A gripper's jaw carries a finger plate below and a steel guide rail above, and is driven by an upright 2.99 mm pin; with two in each gripper, 2,400 are needed a year. From the lower edge of its inner end, x outward: the rail, 12.5 mm wide and 5 mm high, lies from x 1.3 to 27.3 with its underside at z 5.1, takes M2 screws at x 4.5 and 19.4 and the pin at 12, and has a fork 7.515 mm wide, open outward from x 25, to be clocked by the jaw; the plate takes M3 screws at x 8 and 23 and 2.5 mm dowels at 16 and 28.5. Rollers centred at y ±6.75, z 7.6, and reaching in to y ±4.8, are put in from the outer end, which passes a window 13.2 mm wide with its top at z 12.4 and also takes end-mounted fingers; a fingertip 38 mm below may push with 222 N.

Small threads must hold a long lever here: 222 N at 38 mm is 8.4 N m at the plate's joint. I mill the jaw from 7075-T6, which is strong for its weight, and nickel-plate it.

The block is 31 x 12.5 x 12 mm. A flat deck at z 5.1, 26 mm long, seats the rail, and the metal below it holds the M2 and M3 threads, one dowel and the driver pin. A side M2.5 thread takes a screw that locks the pin.

Beyond the deck the block keeps its full height, to fill the window and carry an M3 thread and two 2 mm dowel holes for end-mounted fingers. Grooves 2.5 mm deep and 5.8 mm high in both flanks let the rollers pass into the guide. The web left between them is 7.5 mm wide, and the rail's fork closes on it with 0.015 mm of play.

The part in CadQuery (millimetres):

```python
"""Jaw."""

import math
import cadquery as cq

DRILL_POINT = 140
EDGE_BREAK = 0.2


class Drilling:
    """A drilled hole, tapped or reamed to fit_depth, with a chamfered mouth. Depths count from the face."""

    def __init__(self, d, depth, tap=0, ream=0, fit_depth=0, mouth=0):
        self.d = d
        self.depth = depth
        self.tap = tap
        self.ream = ream
        self.fit_depth = fit_depth
        self.mouth = mouth

    @property
    def point(self):
        return self.d / 2 / math.tan(math.radians(DRILL_POINT / 2))


JAW_L, JAW_W, JAW_H = 31, 12.5, 12
JAW_CHAMFER = 0.3
GROOVE_Z, GROOVE_H, GROOVE_DEPTH = 8, 5.8, 2.5  # the roller cages go in and out through these
DECK_L, DECK_Z = 26, GROOVE_Z - GROOVE_H / 2  # the seat of the jaw's rail
END_THREAD_Z, END_DOWEL_Y, END_DOWEL_Z = 7.2, 4.2, 2.1
FINGER_SCREW_X, FINGER_DOWEL_X = (8, 23), (16, 28.5)
FINGER_DOWEL_D = 2.5
RAIL_SCREW_X = (4.5, 19.4)
PIN_D = 3
DRIVER_X = 12
PIN_SCREW_Z = 2.2
PRESS = 0.02
END_THREAD = Drilling(2.5, JAW_L - DECK_L + 2, tap=3, fit_depth=JAW_L - DECK_L + 1.1, mouth=3.2)
END_DOWEL = Drilling(1.9, 4.6, ream=2, fit_depth=4, mouth=2.2)
FINGER_THREAD = Drilling(2.5, DECK_Z + 2, tap=3, fit_depth=DECK_Z + 1.1, mouth=3.4)
FINGER_DOWEL_SEAT = Drilling(2.35, 3.8, ream=FINGER_DOWEL_D - PRESS, fit_depth=3.2, mouth=3.1)
DRIVER_SEAT = Drilling(2.85, DECK_Z + 1.3, ream=PIN_D, fit_depth=DECK_Z + 0.7, mouth=3.6)
RAIL_THREAD = Drilling(1.6, DECK_Z + 1.6, tap=2, fit_depth=DECK_Z + 0.9, mouth=2.3)
PIN_THREAD = Drilling(2.05, JAW_W / 2 + 0.4, tap=2.5, fit_depth=JAW_W / 2 - 0.4, mouth=2.8)
SIDES = (1, -1)
JAW_HOLES = {
    (0, 0, -1): [
        (FINGER_THREAD, [(x, 0, 0) for x in FINGER_SCREW_X]),
        (FINGER_DOWEL_SEAT, [(x, 0, 0) for x in FINGER_DOWEL_X])],
    (0, 0, 1): [
        (RAIL_THREAD, [(x, 0, DECK_Z) for x in RAIL_SCREW_X]),
        (DRIVER_SEAT, [(DRIVER_X, 0, DECK_Z)])],
    (0, 1, 0): [
        (PIN_THREAD, [(DRIVER_X, JAW_W / 2, PIN_SCREW_Z)])],
    (1, 0, 0): [
        (END_THREAD, [(JAW_L, 0, END_THREAD_Z)]),
        (END_DOWEL, [(JAW_L, s * END_DOWEL_Y, END_DOWEL_Z) for s in SIDES])]}


def cutter(hole):
    """The revolved shape of a hole, its mouth at the origin and its point down -Z."""
    r, fit_r, mouth_r = hole.d / 2, (hole.tap or hole.ream) / 2, hole.mouth / 2
    return (
        cq.Workplane("XZ")
        .polyline([
            (0, 0),
            (mouth_r, 0),
            (fit_r, fit_r - mouth_r),
            (fit_r, -hole.fit_depth),
            (r, -hole.fit_depth),
            (r, -hole.depth),
            (0, -hole.depth - hole.point),
        ])
        .close()
        .revolve(360, (0, 0), (0, 1))
        .val()
    )


def drill(body, table):
    """Cuts the holes of a table into the body."""
    for normal, rows in table.items():
        for hole, points in rows:
            tool = cutter(hole)
            for p in points:
                place = cq.Location(cq.Plane(origin=p, normal=normal))
                body = body.cut(cq.Workplane(obj=tool.moved(place)))
    return body


jaw = (
    cq.Workplane("XY")
    .box(JAW_L, JAW_W, JAW_H, centered=(False, True, False))
    .edges("|Z").chamfer(JAW_CHAMFER)
    .faces("<Z or >Z").edges().chamfer(EDGE_BREAK)
)

# Deck for the rail, and grooves in the flanks of the end
deck = cq.Workplane("XY", origin=(0, 0, DECK_Z)).box(DECK_L, JAW_W, JAW_H, centered=(False, True, False))
grooves = (
    cq.Workplane("YZ")
    .pushPoints([(s * JAW_W / 2, GROOVE_Z) for s in SIDES])
    .rect(2 * GROOVE_DEPTH, GROOVE_H)
    .extrude(JAW_L)
)
jaw = jaw.cut(deck).cut(grooves)

result = drill(jaw, JAW_HOLES)
```
